Design the gear that brings a servo motor's torque into the reducer at a robot's elbow. Zero is the motor's mounting face.

- Motor: shaft 19 mm across, ending at 30 mm, with an M6 thread 15 mm deep in the end. The key is 6 mm wide, from 12.6 to 26 mm. The motor's front is recessed, with its floor at 3 mm.
- Reducer: three wheels of 63 teeth, module 1, spaced evenly with their centres 40.5 mm from the motor's axis. Their teeth lie between 47 and 55 mm. The reducer's face is at 58 mm and has a central opening 24 mm across and 20 mm deep.
- Room up to 43 mm: 110 mm across.

Peak torque is 12.7 N m, both ways, at up to 4,230 rpm in grease. One per arm makes 1,500 a year.

The shaft stops at 30 mm and the reducer's wheels start at 47 mm, so the gear has to bridge the gap. A 32 mm hub grips the shaft, and a 15 mm neck carries the teeth from 46 to 56 mm. Centres of 40.5 mm leave 18 teeth.

One M6 × 35 screw runs through the neck into the shaft's end and draws the blind bore's floor against it. Its head stands in the reducer's 24 mm opening. Even with the 6.6 mm screw hole, 12.7 N m twists the neck at only about 20 MPa.

The neck is just below the 15.5 mm tooth roots, and the hub's shoulder is bevelled at 45°, so the hob can run out. The keyway ends in a groove 26 mm across, where the slotting tool clears its chips.

Each mesh carries about 470 N, some 190 MPa at the tooth root, hence case-hardened 16MnCr5. The bore is ground last.

CAD program (CadQuery, mm):

```python
"""J3 input gear."""

from math import acos, cos, pi, radians, sin, tan, degrees
import cadquery as cq

BACKLASH = 0.06
KEY_WIDTH, KEY_DEPTH = 6, 2.8  # width, depth in the hub
CHIP_ROOM, CHIP_LAND = 4, 3  # the groove that a blind keyway runs out into, and the plain bore beyond it

module, teeth, z0, z1, bore = 1, 18, 46, 56, 19
start, floor = 5, 30
d = 32
J3_NECK = (15, 35)
hole = 6.6
drill = 14
edge = 0.5


def polar(r, angle):
    return r * cos(radians(angle)), r * sin(radians(angle))


def involute(base, r):
    """How far a 20 degree involute has turned at r since its pitch circle, in radians."""
    angle = acos(min(1, base / r))
    return tan(angle) - angle - tan(radians(20)) + radians(20)


def spur_teeth(module, teeth, z0, z1):
    """A 20 degree involute wheel with a tooth on +X."""
    pitch = module * teeth / 2
    base, tip, root = pitch * cos(radians(20)), pitch + module, pitch - 1.25 * module

    def half(r):
        return degrees((pi * module / 2 - BACKLASH) / (2 * pitch) - involute(base, r))

    profile = cq.Workplane("XY", origin=(0, 0, z0)).moveTo(*polar(root, -half(base)))
    for k in range(teeth):
        at = 360 * k / teeth
        if k:
            profile = profile.lineTo(*polar(root, at - half(base)))
        profile = (
            profile.lineTo(*polar(base, at - half(base)))
            .threePointArc(polar(pitch, at - half(pitch)), polar(tip, at - half(tip)))
            .lineTo(*polar(tip, at + half(tip)))
            .threePointArc(polar(pitch, at + half(pitch)), polar(base, at + half(base)))
            .lineTo(*polar(root, at + half(base)))
        )
    return profile.close().extrude(z1 - z0)


# The hub's shoulder is bevelled to clear the hob.
hub = (
    cq.Workplane("XZ")
    .polyline([
        (0, start),
        (d / 2 - edge, start),
        (d / 2, start + edge),
        (d / 2, J3_NECK[1] - 6),
        (d / 2 - 6, J3_NECK[1]),
        (J3_NECK[0] / 2, J3_NECK[1]),
        (J3_NECK[0] / 2, z0),
        (0, z0),
    ])
    .close()
    .revolve(360, (0, 0), (0, 1))
)

# a blind bore whose floor ends in the point of a drill
drill_point = round(floor + (drill - hole) / 2 / tan(radians(70)), 2)
blind_bore = (
    cq.Workplane("XZ")
    .polyline([
        (0, start),
        (bore / 2 + edge, start),
        (bore / 2, start + edge),
        (bore / 2, floor),
        (drill / 2, floor),
        (hole / 2, drill_point),
        (hole / 2, z1 - edge),
        (hole / 2 + edge, z1),
        (0, z1),
    ])
    .close()
    .revolve(360, (0, 0), (0, 1))
)

# The groove near the floor of the blind keyed bore
chip_room = (
    cq.Workplane("XY", origin=(0, 0, floor - CHIP_LAND - CHIP_ROOM))
    .circle((bore + 2 * KEY_DEPTH + 1.4) / 2)
    .extrude(CHIP_ROOM)
)

# The DIN 6885 keyway of the hub, toward +X.
keyway = cq.Workplane("XY", origin=(0, 0, start)).box(
    bore / 2 + KEY_DEPTH, KEY_WIDTH, floor - CHIP_LAND - start, centered=(False, True, False)
)

result = (
    hub.union(spur_teeth(module, teeth, z0, z1))
    .cut(blind_bore)
    .cut(chip_room)
    .cut(keyway)
)
```
